A control console needs its right side closed. Datum is its lower corner nearest the operator. The 2 mm folded hood, to which this side is welded, rises 65 mm, slopes to a point 56 mm along and 159 mm up, then runs level. A removable back panel tucks inside from 107 to 171 mm along, with M6 nuts at 118 mm along, 25 and 141 mm up. A 22 mm handlebar tube passes through at 37 mm along, 14 mm up, with a 4 mm cable on its far side; the finished console is lowered over both. A key switch sits at 86 along, 95 up, and a socket at 63 along, 47 up, each with a 22 mm body. It faces rain and knocks. 300 a year.

The console has to drop over a fixed handlebar, so the opening for the bar is a notch open at the bottom, not a hole. It is 34 mm wide and 27 mm high: 2 mm clear of the bar toward the operator and above, and 10 mm on the far side for the cable.

The piece is a flat blank, laser cut from 2 mm DC01 like the hood it is welded to, then powder coated. Its edge follows the hood's outside, with 4 mm radii at the two bends, so the seam lies flush.

It stops at 139 mm, overlapping the back panel by 32 mm. That covers the joint and leaves room for two 6.6 mm screw holes. Key switch and socket get 22.5 mm holes.

The part in OpenSCAD (millimetres):

```openscad
// Right cheek. Origin on the lower edge, 95 mm along from the datum corner; x runs away from the operator, y up and z outward.

$fn = 96;

CONSOLE_X0 = -95;
CONSOLE_Z0 = 843;
CONSOLE_TOP = 1002;
CONSOLE_T = 2;
SLOPE_FOOT = [CONSOLE_X0, 908];
SLOPE_HEAD = [-39, CONSOLE_TOP];
CHEEK_X1 = 44;
HEAD_T = 3;
PANEL_HOLE = 22.5;
KEY_AT = [-9, 938];
SOCKET_AT = [-32, 890];
CONSOLE_SIDE_SCREWS = [[23, 984], [23, 868]];  // x, and height above the ground, where the lower edge lies at CONSOLE_Z0
BAR_D = 22;
BAR_X = -58;
BAR_Z = CONSOLE_Z0 + HEAD_T + BAR_D / 2;
SLOPE_R = 2 * CONSOLE_T;
NOTCH_R = 10;
eps = 0.01;

controls = [KEY_AT, SOCKET_AT];

function down(p) = [p[0], p[1] - CONSOLE_Z0];

notch = [BAR_X - BAR_D / 2 - 2, BAR_X + BAR_D / 2 + 10, BAR_Z + BAR_D / 2 + 2 - CONSOLE_Z0];

// The cheek without its openings: rounded at both ends of the slope, sharp at the other corners.
module outline() {
    sharp = [[CONSOLE_X0, 0], [CHEEK_X1, 0], down([CHEEK_X1, CONSOLE_TOP])];
    hull() {
        offset(r = SLOPE_R) offset(delta = -SLOPE_R)
            polygon(concat(sharp, [down(SLOPE_HEAD), down(SLOPE_FOOT)]));
        polygon(sharp);
    }
}

// Clearance for the bar, open at the lower edge.
module bar_notch() {
    hull() {
        translate([notch[0], -1]) square([notch[1] - notch[0], 1]);
        for (x = [notch[0] + NOTCH_R, notch[1] - NOTCH_R])
            translate([x, notch[2] - NOTCH_R]) circle(r = NOTCH_R);
    }
}

// Holes through the sheet.
module holes(d, points) {
    for (p = points)
        translate([p[0], p[1], -eps]) cylinder(d = d, h = CONSOLE_T + 2 * eps);
}

difference() {
    linear_extrude(CONSOLE_T) difference() {
        outline();
        bar_notch();
    }
    holes(6.6, [for (screw = CONSOLE_SIDE_SCREWS) down(screw)]);
    holes(PANEL_HOLE, [for (control = controls) down(control)]);
}
```
